Two pleated cloth covers close the top of the printer's heated chamber and fold up as the gantry moves. Their side edges need a ledge to slide on, one along each side wall: 120 a year.

Take the wall's inner face and the covers' underside as datums. The wall is 1 mm stainless 304 sheet, and the covers' edge runs 2 mm from it. At the front and rear the covers hang on two bars that are 582 mm apart, face to face.

A heat shield travels with the gantry between the covers. It is notched at its ends: from the wall out to 24 mm, its lower edge is 6 mm above the covers' underside. Farther in, it is level with that underside. It must never touch the ledge.

Each cover weighs 170 g, so a ledge carries less than 2 N. The chamber runs at up to 90 °C. Cloth must not snag, and the ledge must last without service.

A light angle is enough for 2 N: an 18 mm shelf and a 16 mm leg that hangs down along the wall. With the leg below the shelf, nothing stands up beside the cloth.

It is 1 mm stainless 304, laser-cut and bent once. Being the same metal and thickness as the wall, it can be spot welded through the leg, has no screw heads to snag cloth or work loose, and grows with the wall as the chamber heats.

The covers start 2 mm from the wall, so 16 mm of each edge lies over the shelf. The shelf's top sits 1 mm under the covers, which touch it only where they sag. The shield's notch then passes 7 mm above the shelf, and its side stays 6 mm clear of the shelf's edge.

The length is 570 mm, which ends 6 mm short of each bar. The angle is the same from end to end, so one piece turned round fits the opposite wall.

Square and raw from the laser, the shelf's edges and its two free corners would snag and fray the cloth. So the corners are cut to a radius of 3 mm, and the shelf's cut edges are deburred and rounded to about 0.3 mm while the blank is still flat.

The model, in build123d:

```python
"""Bellows guide. x = 0 is the wall's inner face, and z = 0 the shelf's top, 1 below the covers' underside."""

from functools import cache
from build123d import *

T = 1.5
T_LINER = 1
BELLOWS_BAR_Y = (90, 680)
X, Y, Z = Vector(1, 0, 0), Vector(0, 1, 0), Vector(0, 0, 1)
AXES = {"x": X, "y": Y, "z": Z}


def about(middle, size):
    return middle - size / 2, middle + size / 2


def raise_sketch(axis, sketch, span, mode=Mode.ADD):
    """Extrudes a sketch along an axis, between two levels."""
    plane = {"x": Plane.YZ.offset(min(span)), "y": Plane.XZ.offset(-min(span)), "z": Plane.XY.offset(min(span))}[axis]
    extrude(plane.location * sketch, amount=max(span) - min(span), dir=AXES[axis], mode=mode)


def fold(axis, corners, span, t=T, r=None):
    """Bent sheet. The corners run along one face, with the metal on their left; r is the inside radius, t if left out."""
    r = r or t
    near = [Vector(c) for c in corners]
    lefts = [Z.cross(b - a).normalized() for a, b in zip(near, near[1:])]
    mitres = [(a + b) / (1 + a.dot(b)) for a, b in zip(lefts, lefts[1:])]
    far = [p + way * t for p, way in zip(near, [lefts[0], *mitres, lefts[-1]])]
    with BuildSketch(mode=Mode.PRIVATE) as section:
        Polygon(*((p.X, p.Y) for p in near + far[::-1]), align=None)
        for p, q, a, b in zip(near[1:], far[1:], lefts, lefts[1:]):
            outer, inner = (p, q) if a.cross(b).Z > 0 else (q, p)
            fillet(section.vertices().sort_by_distance(inner)[0], r)
            fillet(section.vertices().sort_by_distance(outer)[0], r + t)
    raise_sketch(axis, section.sketch, span)


@cache
def make_bellows_guide():
    with BuildPart() as guide:
        fold("y", [(18, 0), (0, 0), (0, -16)], about(0, BELLOWS_BAR_Y[1] - BELLOWS_BAR_Y[0] - 20), T_LINER)
        fillet(guide.edges().filter_by(Axis.Z).group_by(Axis.X)[-1], 3)  # cloth slides here: the shelf's cut edges are also deburred and rounded to 0.3
    return guide.part


result = make_bellows_guide()
```
